Between an alternator's rear bearing and its take-off disc, this part keeps 24 mm of distance and passes on the clamp of the M10 shaft nut, which is tightened to 15 N m. It slides over the 10 mm threaded shaft end and turns with it, bears on the bearing's inner ring, 12 mm in the bore and 18.4 mm outside, and passes a fixed housing hole of 26 mm; it stands in open air under a vehicle's bonnet, and 20,000 are needed a year.

The nut's 15 N m gives about 15 / (0.2 × 0.010) = 7,500 N of clamp. A steel tube, 15 mm outside and 10.2 mm inside, carries that: the 31 mm² that bear on the ring, beyond its 0.6 mm corner, see about 245 MPa.

The 10.2 mm bore slides over the thread with 0.1 mm all round. The outside has to lie between two limits. It must reach well beyond the bearing's 12 mm bore to press on the inner ring, and stay under the ring's 18.4 mm so as not to rub on the seal. At 15 mm it does both, and clears the housing's hole by 5.5 mm.

Length is the size that matters, at 24 mm with both ends faced square, since a skewed end would tilt the disc. Chamfers of 0.2 mm take the burrs off all four edges. Free-cutting steel suits a part that is drilled, bored and parted from bar, and zinc plating protects it in the open.

The model, in FreeCAD:

```python
"""Rear sleeve."""

import FreeCAD as App
import Part
from FreeCAD import Vector

REAR_BEARING = (12, 32, 10, 18.4)
REAR_BEARING_Z = 63
REAR_BEARING_END = REAR_BEARING_Z + REAR_BEARING[2]
DISC_Z = 97
REAR_SLEEVE_D, REAR_BORE = 15, 10.2


def ring(bore, outside, length, edge=0):
    part = Part.makeCylinder(outside / 2, length).cut(Part.makeCylinder(bore / 2, length))
    if edge:
        part = part.makeChamfer(edge, [e for e in part.Edges if isinstance(e.Curve, Part.Circle)])
    return part


REAR_SLEEVE = (REAR_BORE, REAR_SLEEVE_D, DISC_Z - REAR_BEARING_END, 0.2)

result = ring(*REAR_SLEEVE)
Part.show(result)
```
